When a lift platform overruns its lowest working position, this piece must stop it softly on top of a guide tube, before metal meets metal. The tube's end is a flat face of 35 mm outer diameter with a 26 mm bronze bush flush in it, and a greased 19.9 mm rod slides through the middle. The piece is glued to the tube's end, centred on the rod. At the end of normal travel the platform's flat underside stands 6.5 mm above that face and must still be free; beyond it, the drive's peak of 8 kN and the loaded platform's weight of 4.3 kN together press down with up to 3.1 kN on each tube, at 15 mm/s. There are four tubes in a vehicle, so 800 pieces a year.

The platform arrives slowly and seldom, so a flat rubber ring is enough and no spring is needed. Grease from the rod will reach it, hence NBR, which tolerates oil. Cut from sheet, it needs no mould.

It is 5 mm thick. Of the 6.5 mm above the tube, 1.5 mm stays free in normal work, so the ring does not wear or take a set.

The outside is 35 mm, the full flat of the tube's end. The bore is 22 mm, which leaves about 1 mm all round the rod, so the ring cannot wipe off its grease. It also lies over the outer part of the bush's end.

The area is π/4 x (35² − 22²) = 582 mm². At 3.1 kN the pressure is 5.3 MPa, reached only if the drive keeps pushing at its peak with a full load on the platform.

The model, in FreeCAD:

```python
"""Buffer ring."""

import FreeCAD as App
import Part
from FreeCAD import Vector

ROD_D = 20
TOWER_D = 36
BUFFER_T = 5


def ring(bore, outside, high):
    a, b = bore / 2, outside / 2
    return Part.makeCylinder(b, high).cut(Part.makeCylinder(a, high))


buffer = ring(ROD_D + 2, TOWER_D - 1, BUFFER_T)

result = buffer
Part.show(result)
```
